Design the insulating plate that lies between an etcher's aluminium platen and the clamping plate of its electrostatic chuck. We need 200 a year.

Datum: platen centre, Y towards the wafer flat.
- Five 2.5 mm platen pins on a 186 mm circle, 72° apart, the first at -Y, each up to 0.1 mm off. They only locate the plate.
- Two 6 mm lead sleeves at X ±15, Y 70, within 0.1 mm.
- Wafer above: 200 mm, with a 57.5 mm flat. Follow its outline closely, and stay inside it when centred, even hot.

The clamping plate presses evenly on the whole face. The plate must withstand 6 kV through its body, show at most 6 ohms at 13.56 MHz, and lose at most 2 K at 500 W. It sees vacuum, chlorine and fluorine plasma, hand washing, and a 200 °C bake on the platen. Our ceramics shop has no laser.

Voltage sets the least thickness and bias the most. In 99.5% alumina, 6 kV needs 0.69 mm at 8.7 kV/mm, and 6 ohms allows about 1.37 mm, so I make the plate 1 mm thick. It then loses about 0.5 K at 500 W.

At 200 °C the platen outgrows the plate by 0.275 mm at the pins. With 0.1 mm of pin error and 0.05 mm of hole error, that calls for 0.425 mm of play a side. I drill 3.4 mm holes, which give 0.45 mm. The lead holes are 8 mm, so the sleeves never take over the locating.

The outline is 199.5 mm across with a 57.5 mm flat. The 0.25 mm a side under the wafer covers the plate's own 0.13 mm of growth.

The blank is tape cast and fired, which suits one even thickness. Both faces are then lapped, the rim ground and the holes core drilled, because holes made before firing would wander with the shrinkage. Chamfers of 0.1 mm on both sides protect rim, flat and holes from chipping.

CAD program (build123d, mm):

```python
"""Shield plate. Unglazed 99.5% alumina, lapped on both faces."""

from math import sqrt
from build123d import *

WAFER_D = 200
RIM_CLEARANCE = 0.5  # on the diameter
FLAT_LENGTH = 57.5
THICKNESS = 1  # 8.7 kV through the body; the chuck's sleeves and edge seal insulate holes and rim
CHAMFER = 0.1  # against chipping, both sides of rim, flat and holes
PIN_D = 2.5  # the platen's pins
PIN_PLAY = 0.45  # a side
PIN_HOLE_COUNT = 5
PIN_CIRCLE_D = 186
PIN_START_ANGLE = -90
FEED_HOLE_D = 8  # for sleeves to 6 mm
FEED_SPACING = 30
FEED_Y = 70
RADIUS = (WAFER_D - RIM_CLEARANCE) / 2
FLAT_Y = sqrt(RADIUS**2 - (FLAT_LENGTH / 2) ** 2)
PIN_HOLE_D = PIN_D + 2 * PIN_PLAY
PIN_PLACES = PolarLocations(PIN_CIRCLE_D / 2, PIN_HOLE_COUNT, PIN_START_ANGLE).locations
FEED_PLACES = [Pos(side * FEED_SPACING / 2, FEED_Y) for side in (-1, 1)]


def outline(stock=0):
    """The disc with its orientation flat, larger all round by any grinding stock."""
    with BuildSketch() as sketch:
        Circle(RADIUS + stock)
        split(bisect_by=Plane.ZX.offset(FLAT_Y + stock), keep=Keep.BOTTOM)
    return sketch.sketch


with BuildPart() as plate:
    extrude(outline(), amount=THICKNESS)  # middle and underside are plain
    with Locations(*PIN_PLACES):
        Hole(PIN_HOLE_D / 2)
    with Locations(*FEED_PLACES):
        Hole(FEED_HOLE_D / 2)
    levels = plate.edges().group_by(Axis.Z)
    chamfer(levels[0] + levels[-1], CHAMFER)

result = plate.part
```
